The beam bridges two columns and carries a dispensing head sideways. Datum: the ball screw's axis at mid-span; seen from the front, x right, y forward to the viewer, z up.

- Columns at x ±302: M6 screws at y -13 and -87, z ±58; 4 mm dowels at y -6, z ±39.
- Two 15 mm rails, 550 long, z ±45, backs at y -2, nine M4 at 60 pitch.
- Screw supports, 54 wide, on y -23: M5 at z ±20.5, x -228 and 289.3.
- A 60 mm square motor lies behind the screw, axis y -62, z -18.
- Drag chain on top at z 71: M4 at x -278, y -33 and -17. Tube clips behind: M3 at z 40, x -150 and -10.
- Grease access from behind at x 150.

The carriage leaves slots at z ±63 to ±68, up to y 25, for shielding the rails from glue. Load: 12 kg, 130 ahead of the screw. 200 a year.

Rails, screw and motor all want one constant section, so the beam is a 6063 extrusion, 604 mm long. Milled from solid it would start as a 28 kg block.

The load hangs forward and twists the beam, so the section is a closed box with 2.2 mm outer walls. The motor lies in it with 1 mm to the screw's trough. At mid-span 118 N bends it less than 0.002 mm (FL³/48EI, I above 5 million mm⁴).

Two 3 mm lips reach forward to y 24 and roof the rails. Four ports run the full length and take the columns' M6 threads at their ends. Ribs thicken the walls where chain and clips screw in.

An extrusion is not straight enough for rails. Their seats, the supports' groove and both ends are milled, and one seat has a shoulder that aligns the first rail. A 10 mm hole in the back admits a grease nozzle.

CAD program (build123d, mm):

```python
"""Beam. The origin is the brief's, but here x runs up, y forward and z to the right, seen from the front.
The names of directions follow these axes, not the machine: RIGHT looks up, UP to the right, BACK forward and FRONT to the rear."""

from itertools import product as combinations
from build123d import *

PITCH = {2.5: 0.45, 3: 0.5, 4: 0.7, 5: 0.8, 6: 1, 8: 1.25}
TAP_DRILL = {2.5: 2.05, 3: 2.5, 4: 3.3, 5: 4.2, 6: 5, 8: 6.8}
LEAD_IN = 0.5
X_STROKE = 400
OVERTRAVEL = 10
BASE_Z = 25
RAIL_X, SEAT_Y, FLOOR_Y, BED_Y = 45, -2, -23, -31
TROUGH_HALF, TROUGH_WALL, SEAT_HALF, SEAT_T = 31, 2.5, 55.5, 8
RAIL_W = 15
RAIL_PITCH = 60
GREASE_HOLE = 10
GREASE_AT = 150
NUT_L = 56
NUT_FLANGE = (48, 40, 10)
X_HOUSING_AT = 45
SUPPORT_HALF = 27
SUPPORT_SCREW_X = 20.5
FIXED_L = 22
FLOAT_L = 16
CAP_T = 4
CAP_GAP = 0.3                                                   # under each bearing cap, so that it clamps the outer rings and not the block
BUMPER, BUMPER_SUNK = (17, 27, 10), 1                           # 80 Shore A; it can give 6 before anything else meets
CAP_AT = BUMPER[2] - BUMPER_SUNK
FIXED_AT = CAP_AT + CAP_T + CAP_GAP
X_STOPS = (-X_STROKE / 2 - OVERTRAVEL + X_HOUSING_AT + NUT_FLANGE[2] - NUT_L, X_STROKE / 2 + OVERTRAVEL + X_HOUSING_AT + NUT_FLANGE[2])
X_RAIL = (-275, 550, 9)
COLUMN_X = 302
COLUMN_Z = (BASE_Z, 479)
COLUMN_CAP_T = 6
BEAM_TOP = COLUMN_Z[1] + COLUMN_CAP_T
X_AXIS_Y, X_AXIS_Z = 519, 414
BEAM_X, BEAM_BACK, BEAM_LIP, BEAM_WALL = (-67, BEAM_TOP - X_AXIS_Z), -99, 24, 2.2
BEAM_BOLTS, BEAM_DOWELS = ((-58, -13), (58, -13), (-58, -87), (58, -87)), ((-39, -6), (39, -6))
BEAM_CLIP_AT, BEAM_CLIP_X = 40, (-150, -10)                     # above the X screw, and along the beam
CHAIN_START = -250
CHAIN_Y = 544
CHAIN_SCREW = (28, 8)
UP = (0, 0, 1)
LEFT = (-1, 0, 0)
RIGHT = (1, 0, 0)
FRONT = (0, -1, 0)
BACK = (0, 1, 0)


def pm(half, middle=0):
    return (middle - half, middle + half)


def grid(*values):
    """Every combination of the coordinates; each is a number or several."""
    return list(combinations(*[v if isinstance(v, (tuple, list)) else (v,) for v in values]))


def row(first, pitch, count):
    return [first + pitch * k for k in range(count)]


def facing(way, points):
    """Places on a face that looks this way: a screw's head stands there, and its hole runs in from there."""
    return [Plane(point, z_dir=way).location for point in points]


def patch(xs, ys, radius=0, mode=Mode.ADD):
    with Locations((sum(xs) / 2, sum(ys) / 2)):
        size = abs(xs[1] - xs[0]), abs(ys[1] - ys[0])
        RectangleRounded(*size, radius, mode=mode) if radius else Rectangle(*size, mode=mode)


def outline(points):
    """A sketch through corners (x, y) or (x, y, radius)."""
    area = sum(a[0] * b[1] - a[1] * b[0] for a, b in zip(points, [*points[1:], points[0]]))
    with BuildSketch() as sketch:
        Polygon(*[p[:2] for p in (points if area > 0 else points[::-1])], align=None)
        for x, y, radius in (p for p in points if len(p) == 3):
            fillet(sketch.vertices().sort_by_distance((x, y, 0))[0], radius)
    return sketch.sketch


def mirrored(points):
    """The corners of one half, and those of the other across x = 0."""
    return [*points, *[(-p[0], *p[1:]) for p in reversed(points) if p[0]]]


def along(axis, sketch, span, mode=Mode.ADD):
    """Extrudes over a span of x (sketch in y, z), y (sketch in x, z) or z (sketch in x, y)."""
    plane, way = {"x": (Plane.YZ.offset(span[0]), RIGHT), "y": (Plane.XZ.offset(-span[0]), BACK), "z": (Plane.XY.offset(span[0]), UP)}[axis]
    extrude(plane * sketch, amount=span[1] - span[0], dir=way, mode=mode)


def turn(profile, mode=Mode.ADD):
    """Revolves corners (radius, z) about z."""
    revolve(Plane.XZ * outline(profile), Axis.Z, mode=mode)


def sink(places, profile):
    """Cuts a hole at each place; profile: its (diameter, depth) from the mouth down."""
    with BuildPart() as tool:
        turn([(0, 0), *[(d / 2, -depth) for d, depth in profile], (0, -profile[-1][1])])
    with Locations(*places):
        add(tool.part, mode=Mode.SUBTRACT)


def drill(places, diameter, depth):
    sink(places, [(diameter, 0), (diameter, depth)])


def tap(places, size, depth):
    """A blind thread, and the tap drill's run-out under it."""
    sink(places, [(size, 0), (size, depth), (TAP_DRILL[size], depth), (TAP_DRILL[size], depth + 2 * PITCH[size])])


def tap_through(places, size, depth):
    drill(places, size, depth)


def bore(places, diameter, depth):
    """A reamed or bored H7 seat with its lead-in."""
    sink(places, [(diameter + 2 * LEAD_IN, 0), (diameter, LEAD_IN), (diameter, depth)])


def rail_holes(rail, pitch):
    start, length, count = rail
    return row(start + (length - pitch * (count - 1)) / 2, pitch, count)


def clip_at(point, way, toward):
    """A clip's screw stands at the point; the line that it holds passes on the side toward."""
    return Plane(point, x_dir=toward, z_dir=way).location


def support_screws(stops):
    """Where the float block and the fixed block are screwed down."""
    return (stops[0] - CAP_AT - FLOAT_L / 2, stops[1] + FIXED_AT + FIXED_L / 2)


def guide_section(stock):
    """Two rail seats and the trough between them. The seat at -x has the shoulder for the master rail; the supports sit in the floor's groove."""
    wall, groove, shoulder = TROUGH_HALF + TROUGH_WALL, SUPPORT_HALF + 0.05 - stock, RAIL_X + RAIL_W / 2 - stock
    with BuildSketch() as section:
        add(outline(mirrored([(groove, FLOOR_Y + stock), (groove, FLOOR_Y + 1), (TROUGH_HALF, FLOOR_Y + 1), (TROUGH_HALF, SEAT_Y + stock), (SEAT_HALF, SEAT_Y + stock),
                              (SEAT_HALF, SEAT_Y - SEAT_T), (wall, SEAT_Y - SEAT_T), (wall, BED_Y), (15, BED_Y), (12, FLOOR_Y - 3)])))
        patch((-SEAT_HALF, -shoulder), (SEAT_Y, SEAT_Y + 2))
    return section.sketch


def guide_holes(rail, stops):
    tap_through(facing(BACK, grid(pm(RAIL_X), SEAT_Y, rail_holes(rail, RAIL_PITCH))), 4, SEAT_T)
    tap_through(facing(BACK, grid(pm(SUPPORT_SCREW_X), FLOOR_Y, support_screws(stops))), 5, FLOOR_Y - BED_Y)


BEAM_CLIPS = [clip_at((BEAM_CLIP_AT, BEAM_BACK, x), FRONT, LEFT) for x in BEAM_CLIP_X]


def beam_section(stock=0):
    """A closed box behind the guide; two lips roof the rails, and four screw ports take the columns' bolts."""
    (low, top), lip, front = BEAM_X, -BEAM_X[0], SEAT_Y - 2
    (_, front_port), (port_x, rear_port) = BEAM_BOLTS[0], BEAM_BOLTS[-1]
    with BuildSketch() as section:
        add(outline([(low, BEAM_LIP), (low, BEAM_BACK, 2), (top, BEAM_BACK, 2), (top, -8, 1), (lip, -8), (lip, BEAM_LIP), (lip - 3, BEAM_LIP), (lip - 3, front), (3 - lip, front), (3 - lip, BEAM_LIP)]))
        with BuildSketch(mode=Mode.SUBTRACT):
            patch((low + BEAM_WALL, lip - BEAM_WALL), (BEAM_BACK + BEAM_WALL, front - BEAM_WALL))
            patch((0, top - BEAM_WALL), (BEAM_BACK + BEAM_WALL, -8 - BEAM_WALL))
            patch(pm(SEAT_HALF - 1), (SEAT_Y - 1, front - BEAM_WALL))
            patch((top - 4, top), pm(12, X_AXIS_Y - CHAIN_Y), mode=Mode.SUBTRACT)          # a rib for the chain's screws
            patch(pm(4, BEAM_CLIP_AT), (BEAM_BACK, BEAM_BACK + 4), mode=Mode.SUBTRACT)      # and one for the glue tube's clips
            for side, wall in zip((-1, 1), BEAM_X):
                patch((side * (SEAT_HALF - 1), wall), (front_port, front), mode=Mode.SUBTRACT)      # the front ports are one with seat and wall
            patch((low, -port_x), pm(2, rear_port), mode=Mode.SUBTRACT)                             # each rear port has a rib to its nearest wall
            patch(pm(2, port_x), (BEAM_BACK, rear_port), mode=Mode.SUBTRACT)
            with Locations(*BEAM_BOLTS):
                Circle(5.5, mode=Mode.SUBTRACT)
        add(guide_section(stock))
        with Locations(*BEAM_BOLTS):
            Circle(TAP_DRILL[6] / 2, mode=Mode.SUBTRACT)
    return section.sketch


with BuildPart() as beam:
    along("z", beam_section(), pm(COLUMN_X))
    guide_holes(X_RAIL, X_STOPS)
    for side in (-1, 1):
        tap(facing((0, 0, side), [(x, y, side * COLUMN_X) for x, y in BEAM_BOLTS]), 6, 14)
        bore(facing((0, 0, side), [(x, y, side * COLUMN_X) for x, y in BEAM_DOWELS]), 4, 8)
    tap_through(facing(RIGHT, grid(BEAM_X[1], pm(CHAIN_SCREW[1], X_AXIS_Y - CHAIN_Y), CHAIN_START - CHAIN_SCREW[0])), 4, 4)
    tap_through(BEAM_CLIPS, 3, 4)
    drill(facing(FRONT, [(0, BEAM_BACK, GREASE_AT)]), GREASE_HOLE, FLOOR_Y - BEAM_BACK)        # a needle nozzle reaches the X nut here

result = beam.part
```
